Two of these caps go on every vise, so we need 100,000 a year. Each closes one end of a sliding steel handle bar and gives the finger something soft to push.

The bar is 3.5 mm wire with a 0.4 mm chamfer. Its last 8 mm are knurled to 3.7 mm. The cap is pushed on by hand, without glue, and must stay on. Its open end also stops the bar from sliding out through a 3.9 mm hole in the screw's head. As the handle turns, the cap swings past the end of the vise, a flat face 4.3 mm from the bar's axis. Users pull on it with 20 N, sometimes 50. Oily fingers are normal.

A cap that grips without glue has to stretch, so I mould it in LDPE with a bore of 3.4 mm, 0.3 less than the knurls. The bore is 10 mm deep and takes the whole knurl.

The open end is 6.2 mm across, too large for the 3.9 mm hole, so it stops the bar. From there the cap widens to 7.2 mm and ends in a half ball. At its widest it clears the vise's end face by 0.7 mm.

The mould parts at that widest ring, and the taper lets the cap leave it. Walls run from 1.4 to 1.9 mm along the bore, with 2.5 mm at the tip. The total length of 12.5 mm suits a fingertip.

The model, in CadQuery:

```python
"""Handle cap."""

import math

import cadquery as cq

CAP_L, CAP_MOUTH_D, CAP_D = 12.5, 6.2, 7.2
CAP_BORE = 3.4
CAP_DEPTH = 10

dome_r = CAP_D / 2
dome_z = CAP_L - dome_r
dome_mid = dome_r * math.sqrt(0.5)

cap = (
    cq.Workplane("XZ")
    .moveTo(0, 0)
    .lineTo(CAP_MOUTH_D / 2, 0)
    .lineTo(dome_r, dome_z)
    .threePointArc((dome_mid, dome_z + dome_mid), (0, CAP_L))
    .close()
    .revolve(360, (0, 0, 0), (0, 1, 0))
    .edges("<Z")
    .fillet(0.4)
    .faces("<Z")
    .workplane(origin=(0, 0, 0))
    .hole(CAP_BORE, CAP_DEPTH)
)

result = cap
```
